In a ham stand's tilt lock, one part must stay fixed in the bracket, hold the arm's angle and take the clamping stud. Datum: the pivot axis and the inner face of the bracket's ear.

- The ear is stainless steel, 5 mm thick, with a 20 mm hole. Only its outside can be reached for welding.
- The arm's boss has 75 radial teeth with 60° flanks and bevelled crests, 20 to 30 mm across. In mesh, its pitch plane is 1.6 mm in front of the ear.
- An M8 stud comes through the boss and ends 9.1 mm behind the ear's inner face. It pulls the two sets of teeth together with 3.2 kN.
- The arm tilts through 53°. Its underside passes 8.5 mm above the axis, and the boss's teeth end there. From there up, the arm's side, 6 mm high, passes 2.5 mm in front of the ear. Open teeth there would collect fat.
- The moment is up to 43 N·m, and the lock must not slip when greasy.
- The teeth must be set to a known angle when the part is fixed.
- 3,000 a year.

Stainless 304 matches the ear, so the weld needs no coating. The part is turned and tapped from bar, then its teeth and flat are milled.

A 30 mm flange, 1.6 mm thick, bears on the ear's inner face and puts the teeth where the boss meets them. The boss's teeth push back as hard as the stud pulls, so the ear isn't pulled over. But the thin flange leans on the ear, so the weld can carry up to the same 3.2 kN besides the tilt moment and the arm's load. Round the spigot that is 51 N/mm from the pull and 69 N/mm from the moment, together 86 N/mm, or 43 MPa in a bead with a 2 mm throat; 304 yields at about 200 MPa. For that a 19.9 mm spigot passes through the hole and stands 4.4 mm out behind, which gives room for a bead all round. About 6 mm of metal between bead and thread keeps the heat from distorting the thread. The stud finds about 10 mm of thread, more than its own diameter.

The 75 teeth mirror the boss's, with crests bevelled to 90° so that tips can't rest on each other. A flat 10.5 mm from the axis trims the highest of the teeth that would lie open above the arm's underside, but not all. It can't come below 10 mm, or it would bare the hole in the ear. A 2 mm strip of teeth stays open when the arm lies along the flat, and up to about a dozen teeth when the arm is tilted away from it. Fat will collect there, and the arm's side, about half a millimetre from the crests, keeps a brush out. So the washing instructions must have the lever, the pivot bush and the arm taken out, and then these teeth brushed. The welding jig also sets the angle by the flat.

The model, in CadQuery:

```python
"""Toothed nut. Stands through the far ear, and is welded to it from outside"""

from math import radians, tan
import cadquery as cq

EDGE = 0.5  # chamfer on turned pieces
TEETH, TEETH_D, TEETH_BORE, TOOTH_ANGLE = 75, 30, 20, 60  # Hirth teeth, which hold however greasy they are and mesh at both ends of the tilt
CREST_ANGLE, CREST_SHARE = 90, 0.8  # the crests are bevelled to ridges, which clear the roots and can't stand on each other
TOOTH_TIP, TOOTH_RECESS, BOSS_STEP, NUT_FLANGE = 0.6, 0.5, 1, 1.6  # turned faces, from the teeth's pitch plane
NUT_D, NUT_L, NUT_FLAT = 19.9, 11, 10.5  # the flat trims the highest of the open teeth, and sets the nut in the welding jig
STUD_D = 8
TOOTH_SLOPE = tan(radians(90 / TEETH)) / tan(radians(TOOTH_ANGLE / 2))
CREST_SLOPE = tan(radians(180 / TEETH)) / tan(radians(CREST_ANGLE / 2)) - CREST_SHARE * TOOTH_SLOPE
TOOTH_CUTS = [(TOOTH_ANGLE, TOOTH_SLOPE), (CREST_ANGLE, CREST_SLOPE)]


def tooth_gap(angle, slope):
    """One V groove along X, whose root runs up to the middle of the pitch plane, z = 0."""
    root = cq.Plane(origin=(0, 0, 0), xDir=(0, 1, 0), normal=(1, 0, -slope))
    depth = TOOTH_TIP + BOSS_STEP
    half = depth * tan(radians(angle / 2))
    return (
        cq.Workplane(root)
        .workplane(offset=TEETH_BORE / 2 - 1)
        .polyline([(0, 0), (half, depth), (-half, depth)])
        .close()
        .extrude((TEETH_D - TEETH_BORE) / 2 + 2)
    )


def tooth_ring(thickness):
    """A disc with a ring of radial teeth on top."""
    ring = (
        cq.Workplane("XY", origin=(0, 0, -thickness))
        .circle(TEETH_D / 2)
        .extrude(TOOTH_TIP + thickness)
        .faces(">Z")
        .workplane()
        .hole(TEETH_BORE, TOOTH_TIP + TOOTH_RECESS)
    )
    for angle, slope in TOOTH_CUTS:
        gap = tooth_gap(angle, slope).val()
        ring = ring.cut(cq.Workplane("XY").polarArray(0, 0, 360, TEETH).eachpoint(gap))
    return ring


nut = (
    cq.Workplane("XY", origin=(0, 0, -NUT_L))
    .circle(NUT_D / 2)
    .extrude(NUT_L - NUT_FLANGE)
    .faces("<Z")
    .chamfer(EDGE)
    .union(tooth_ring(NUT_FLANGE))
    .faces("<Z")
    .workplane()
    .hole(STUD_D)
)
beyond_flat = (
    cq.Workplane("XZ", origin=(0, NUT_FLAT, 0))
    .rect(2 * TEETH_D, 2 * TEETH_D)
    .extrude(-TEETH_D)
)

result = nut.cut(beyond_flat)
```
